Two drive cameras look out of a robot's deck, one ahead and one behind, each through a round glass 14 mm across and 1.5 thick. Design the ring that holds this glass in front of the lens and presses a 0.5 mm flat seal, 25 mm across outside, against the deck's face. That face is free over a height of 28 mm, with the lens 13 mm above the lower end. It has eight M1.6 threads on a circle of 19.5 mm round the lens, the first at 22.5° from level. The lens is 4 mm across and lies 0.8 mm behind the face, in a hollow that opens to 7.5 mm at the face. The robot wades through 305 mm of water and scrapes along walls; 600 rings are needed a year.

A round ring with a round rebate is lathe work, so I turn it from 6061 bar and then drill it. It is 25 mm across, as wide as the seal, and 2.5 mm thick.

The rebate at the back is 14.2 mm across and 1.5 deep. The glass is bonded in it and ends flush with the ring's back. A lip 1 mm thick stays in front and covers the glass's edge, so a wall scrapes metal before it reaches the glass. The lip's opening is 11.5 mm, wider than the 7.5 mm mouth of the lens's hollow, and its 0.6 mm chamfer opens the view further.

Eight 1.8 mm holes take the screws. They leave 1.75 mm of metal toward the rebate and 1.85 toward the rim, and lie 7.5 mm apart, which keeps the squeeze on the seal even. A 0.5 mm chamfer breaks the outer edge.

CAD program (FreeCAD, mm):

```python
"""Lens bezel."""

import math
import FreeCAD as App
import Part
from FreeCAD import Vector

BEZEL_T = 2.5
LENS_BEZEL_PCD = 19.5
CLEARANCE = {1.6: 1.8, 2: 2.4, 2.5: 2.9, 3: 3.4, 4: 4.5, 5: 5.5}
Z = Vector(0, 0, 1)


def polar(r, degrees):
    return r * math.cos(math.radians(degrees)), r * math.sin(math.radians(degrees))


def circle_of(pcd, count, start=0):
    return [polar(pcd / 2, start + 360 * k / count) for k in range(count)]


def level(points, z):
    return [Vector(x, y, z) for x, y in points]


def section(*profile):
    """Half a section from points (diameter, z), with a chamfer as a third figure."""
    corners = []
    for k, (d, z, *edge) in enumerate(profile):
        p = Vector(d / 2, 0, z)
        if edge:
            for q in (profile[k - 1], profile[(k + 1) % len(profile)]):
                corners.append(p + (Vector(q[0] / 2, 0, q[1]) - p).normalize() * edge[0])
        else:
            corners.append(p)
    return Part.Face(Part.makePolygon(corners + corners[:1]))


def turned(*profile):
    return section(*profile).revolve(Vector(0, 0, 0), Z, 360)


def plain(points, out, m, depth):
    return [Part.makeCylinder(CLEARANCE[m] / 2, depth, point, -out) for point in points]


bezel = turned((14.2, 0), (25, 0), (25, BEZEL_T, 0.5), (11.5, BEZEL_T, 0.6), (11.5, 1.5), (14.2, 1.5))
bezel = bezel.cut(plain(level(circle_of(LENS_BEZEL_PCD, 8, 22.5), BEZEL_T), Z, 1.6, BEZEL_T))

result = bezel
Part.show(result)
```
